Fingers turn a guitar's tuner by this part, which is pressed on the end of the worm's shaft and needs up to 0.1 N m. The knurled seat is 3.55 mm in diameter and 7.5 mm long, beyond a 3.95 mm shoulder; the shaft runs parallel to the side of the head, 5.5 mm away from it, and the back of the head lies 2 mm behind that shoulder. Neighbouring shafts are 30 mm apart, hands are often damp, and twelve tuners on each of 12 guitars make 144 a year.

A flat, wide grip keeps the finger force low: at 14 mm across, 0.1 N m takes a pair of forces of only 7 N. It also leaves 16 mm between neighbours for the fingers. Anything that wide would strike the side of the head, 5.5 mm from the axis. So a stem of 5.5 mm diameter comes first, 4 mm long, and the grip starts 2 mm clear of the head's back.

I turn the button from free-cutting brass, which stands up to sweat, and then mill two shallow curved faces that leave it 6 mm thick in the middle and thin at the rim. The bore is 3.5 mm, 0.05 mm under the knurl, so the knurl bites when it is pressed on. It is 8 mm deep, which leaves 0.5 mm at the end, so the stem seats on the shoulder and not on the shaft's tip.

The model, in CadQuery:

```python
"""Button."""

import cadquery as cq

SHAFT_ENDS = (-8, 16)
BUTTON_W, BUTTON_L, BUTTON_T, STEM_D, STEM_L, BUTTON_AT, BUTTON_BORE = 14, 11, 6, 5.5, 4, 8.5, 3.5
BUTTON_HOLE_L = SHAFT_ENDS[1] - BUTTON_AT + 0.5

button_lens = (
    cq.Workplane("XY")
    .moveTo(-BUTTON_W / 2 - 1, 0)
    .sagittaArc((BUTTON_W / 2 + 1, 0), BUTTON_T / 2)
    .sagittaArc((-BUTTON_W / 2 - 1, 0), BUTTON_T / 2)
    .close()
    .extrude(STEM_L + BUTTON_L)
)
bore = cq.Workplane("XY").circle(BUTTON_BORE / 2).extrude(BUTTON_HOLE_L)

button = (
    cq.Workplane("XZ")
    .moveTo(0, STEM_L + BUTTON_L)
    .lineTo(1.5, STEM_L + BUTTON_L)
    .sagittaArc((BUTTON_W / 2, STEM_L + BUTTON_L / 2), 1.6)
    .sagittaArc((STEM_D / 2, STEM_L), 1.1)
    .lineTo(STEM_D / 2, 0)
    .lineTo(0, 0)
    .close()
    .revolve(360, (0, 0, 0), (0, 1, 0))
    .intersect(button_lens)
    .cut(bore)
)

result = button
```
